A backup cell keeps a robot's position memory alive and must be changed with the robot bolted down. This plate carries cell and circuit board, and closes half of the opening at the rear of the base.

Datum: the robot's middle plane (y, left positive) and the bench (z).
- The rear face is flat from y −62 to 62. Its opening runs from y −50 to 50 and z 25 to 115. Four M4 threads are at y −53 and −3, z 20 and 120.
- The neighbouring plate begins at y 3.15 and stays in place.
- Board: four M3 spacers at y −43 and −13, z 31 and 65.
- Cell, 26 × 50 mm, lying level at z 98 on the inside, in two clips with M4 screws at y −36.5 and −10.5, z 77.5.

The load is under 0.2 kg. Fitters handle it every year or so. 1,200 a year.

The plate must come out with everything attached, so cell and board both screw to its inner face, and only four screws hold it from outside.

I use 4 mm steel S235. The load would allow less, but the M3 and M4 threads are cut straight into the plate. At 4 mm an M4 has five full turns, and nuts that could fall into the base are not needed.

It is 62 mm wide and 112 high, from y −59 to 2.85. That covers its part of the opening and leaves a 0.3 mm seam to the plate that stays. The outer corners have a 6 mm radius and those at the seam 1 mm, so the two plates read as one panel.

The fixing holes are 4.5 mm, which lets the seam be lined up. The outline is laser cut, the threads are drilled and tapped in a jig, and the plate is zinc plated.

CAD program (CadQuery, mm):

```python
"""Battery plate, drawn flat: x is the robot's y, y is the height above the bench, and the outer face lies on z = 0."""

import math
import cadquery as cq


def polar(radius, angle, centre=(0, 0)):
    return centre[0] + radius * math.cos(math.radians(angle)), centre[1] + radius * math.sin(math.radians(angle))


def ring(circle, count, start=0, centre=(0, 0)):
    return [polar(circle / 2, start + 360 * k / count, centre) for k in range(count)]


def corners(u, v, centre=(0, 0)):
    return [(centre[0] + a * u, centre[1] + b * v) for a, b in ((1, -1), (1, 1), (-1, 1), (-1, -1))]


SEAM = 0.3  # gap between the two plates
CLEAR = {3: 3.4, 4: 4.5, 5: 5.5, 6: 6.6}
CLIP_LEG = 8
PANEL_MID, PANEL_THICK = (0, 70), 4
PANEL_HALF, PANEL_SPLIT = (59, 56), 3  # the sockets are on the plate to the left of the split, cell and board on that to the right
BATTERY_PLATE_SCREWS = corners(25, 50, (-28, PANEL_MID[1]))
BOARD_AT = (-28, 48)
BATTERY_CLIP = 25
BATTERY_AT = (-23.5, 98)
BATTERY_PITCH = 26


def clip_screw(d):
    return d / 2 + CLIP_LEG


BOARD_POSTS = corners(15, 17, BOARD_AT)
BATTERY_SCREWS = ring(BATTERY_PITCH, 2, 0, (BATTERY_AT[0], BATTERY_AT[1] - clip_screw(BATTERY_CLIP)))


def battery_plate():
    """Four screws free it on the installed robot. It comes out with cell and board on a service loop, and the sockets stay in place."""
    (half, high), (_, mid), seam = PANEL_HALF, PANEL_MID, PANEL_SPLIT - SEAM / 2
    return (
        cq.Workplane("XY")
        .box(half + seam, 2 * high, PANEL_THICK, centered=False)
        .translate((-half, mid - high, 0))
        .edges("|Z and <X").fillet(6)
        .edges("|Z and >X").fillet(1)
        .faces(">Z").workplane(origin=(0, 0, 0))
        .pushPoints(BATTERY_PLATE_SCREWS).hole(CLEAR[4])
        .pushPoints(BOARD_POSTS).hole(3)
        .pushPoints(BATTERY_SCREWS).hole(4)
    )


result = battery_plate()
```
